Cords that work a robot hand's joints run in flexible liners, like a bicycle's brake cable. This part carries a liner's end and takes slack out of the cord.

1. It sits in an aluminium roof 3.5 mm thick, threaded M3 × 0.5 right through.
2. The liner comes from above: 1.6 mm outside, 1.2 mm bore, of hard steel wire. The 1 mm cord goes on down through the part.
3. The liner pushes down with up to 760 N at a stall.
4. Take-up: at least 3 mm, in fine steps, with the cord in place and access only from the side.
5. A moving block comes within 2.6 mm of the roof's underside.
6. Above the roof there is room for 5 mm across.
7. Indoors, lightly greased. Yearly need: 3,600.

The liner's end decides the material. It touches the seat only between 1.25 and 1.6 mm diameter, 0.78 mm², so 760 N is about 970 MPa. That calls for 42CrMo4, turned and hardened to 48 HRC.

The part is a hollow M3 screw with a 1.25 mm bore and a liner seat 1.7 mm wide and 1.4 mm deep. Its thinnest section is the relief under the head, 2.34 mm outside: 760 / 3.1 mm² = 250 MPa.

No key fits over a cord, so the head is a star wheel, 4 mm across with six notches, turned by a pick from the side. One notch moves it 0.5/6 = 0.08 mm.

The shank is 5.5 mm long. Screwed fully home it reaches 2 mm below the roof, clear of the block. Set 0.8 mm out when new, it can rise 3.5 mm more. Only 1.2 mm of shank is then left in the roof, its tip chamfer included, which is the design's weak point.

CAD program (CadQuery, mm):

```python
"""Adjuster, upright; z = 0 is the underside of its head, 0.8 above the top of the roof when new."""

import cadquery as cq

THREAD_RELIEF = 1.1
COARSE = {1.6: 0.35, 2: 0.4, 2.5: 0.45, 3: 0.5, 4: 0.7, 5: 0.8}  # ISO 261 pitches
cord, liner, depth = 1.25, 1.7, 1.4  # for a liner's ground end
thread, length, teeth = 3, 5.5, 6
head, high = 4, 2
notch, circle = 0.8, 2.3

r, bore, neck = thread / 2, cord / 2, thread / 2 - 0.66 * COARSE[thread]

body = (
    cq.Workplane("XZ")
    .polyline([
        (bore, -length), (r - 0.3, -length), (r, 0.3 - length), (r, -THREAD_RELIEF), (neck, -THREAD_RELIEF), (neck, 0),
        (head / 2, 0), (head / 2, high), (liner / 2, high), (liner / 2, high - depth), (bore, high - depth),
    ])
    .close()
    .revolve(360, (0, 0, 0), (0, 1, 0))
)

notches = (
    cq.Workplane("XY", origin=(0, 0, high))
    .polarArray(circle, 0, 360, teeth)
    .circle(notch)
    .extrude(0.5 - high)
)

result = body.cut(notches)
```
